A belt tensioner's arm needs a spring round its pivot, between a fixed housing and the arm. Heights count from the middle of the wire at the arm's end; angles are anticlockwise seen from the housing's end.

1. Torque on the arm: 20 to 25 N m in the middle of a 38° swing, at least 14 N m at rest.
2. It drives the arm clockwise, and must tighten when the arm is drawn back.
3. It also pushes arm and housing apart with about 400 N.
4. Housing end: a radial channel 12.6 mm wide at -151°, open to radius 36 mm, wire centre at 37.2 mm.
5. Arm end: a radial slot at -82° at rest, 6.9 mm wide at the wire's middle, open to radius 38 mm.
6. Free space for the coil: 42 to 58 mm in diameter. Only at the housing end a damper shoe, 50° wide at -61°, reaches out to 43.7 mm, and the first coil must press on it.
7. Neighbouring coils never touch.
8. Use: -40 to 120 °C, road water; 100,000 a year.

The slot and the free space limit the wire, and the torque asks for nearly all they allow. I choose 6.35 mm oil-tempered chrome-silicon spring steel wire on a 50 mm mean diameter, which makes the coil 43.7 mm inside and 56.4 outside. The first coil thus lies on the damper shoe.

About 5.1 turns give 0.35 N m per degree. Wound up by 45° at rest, the spring gives 16 N m there, 22 in mid swing and 29 at the end, with 1,150 MPa in the wire, about two thirds of its tensile strength. The coil is left-handed, so drawing the arm back closes it.

Its fitted pitch is 7.3 mm. That leaves 0.95 mm between coils at rest and 0.8 at the end of the swing. A free length 16 mm greater gives the 400 N push, at about 25 N/mm.

Both ends bend outwards into short radial legs, round an inside radius of about one wire diameter. A CNC wire former makes it; it is then stress relieved and shot peened, and phosphate and black paint protect it.

The model, in CadQuery:

```python
"""Torsion spring. z from the middle of the lower leg."""

from math import asin, copysign, cos, degrees, radians, sin
import cadquery as cq

HOUSING_Z = 48.5
ARM_Z = 33.5
CHANNEL_ANGLE, CHANNEL_W, WINDOW_R = -151, 12.4, (27, 36)  # takes the spring's upper leg
ROOM_H = 34
SLOT_ANGLE = -82
SLOT_W = 7.6
SLOT_END = 38.4
TRACK_Z = 4
WIRE, COIL_R, COILS, LEG_BEND_R = 6.35, 25, 5, 9.5
UPPER_END, LOWER_END = WINDOW_R[1] - 1.6, SLOT_END - 1.4
SLEEVE_T = 1.5


def polar(r, angle):
    return cq.Vector(r * cos(radians(angle)), r * sin(radians(angle)), 0)


FLOOR_Z = HOUSING_Z + ROOM_H
UPPER_SIDE, LOWER_SIDE = (CHANNEL_W - WIRE) / 2 + 0.08, (SLOT_W - WIRE) / 2 - 0.36
UPPER_LEAD, LOWER_LEAD = (degrees(asin((LEG_BEND_R + side) / (COIL_R + LEG_BEND_R))) for side in (UPPER_SIDE, LOWER_SIDE))
COIL_START = CHANNEL_ANGLE + UPPER_LEAD
COIL_ANGLE = COILS * 360 + SLOT_ANGLE - LOWER_LEAD - COIL_START
SPRING_Z = ARM_Z + TRACK_Z + WIRE / 2
SPRING_H = FLOOR_Z - SLEEVE_T - WIRE / 2 - SPRING_Z
PITCH = SPRING_H * 360 / COIL_ANGLE

coil = cq.Wire.makeHelix(PITCH, SPRING_H, COIL_R, lefthand=True)
spring = (
    cq.Workplane("XZ")
    .moveTo(COIL_R, 0)
    .circle(WIRE / 2)
    .sweep(coil, isFrenet=True)
    .rotate((0, 0, 0), (0, 0, 1), COIL_START + COIL_ANGLE)
)

for angle, lead, end, z in ((CHANNEL_ANGLE, UPPER_LEAD, UPPER_END, SPRING_H), (SLOT_ANGLE, -LOWER_LEAD, LOWER_END, 0)):
    start = polar(COIL_R, angle + lead)
    centre = polar(COIL_R + LEG_BEND_R, angle + lead)
    bend_start, bend = angle + lead + 180, copysign(90, lead) - lead
    leg = (
        cq.Workplane("XY", origin=(0, 0, z))
        .moveTo(start.x, start.y)
        .threePointArc(
            centre + polar(LEG_BEND_R, bend_start + bend / 2),
            centre + polar(LEG_BEND_R, bend_start + bend),
        )
        .polarLine(end - centre.dot(polar(1, angle)), angle)
        .wire()
    )
    section = cq.Plane(
        origin=(start.x, start.y, z),
        xDir=polar(1, angle + lead),
        normal=polar(1, angle + lead + 90),
    )
    spring = spring.union(cq.Workplane(section).circle(WIRE / 2).sweep(leg))

result = spring
```
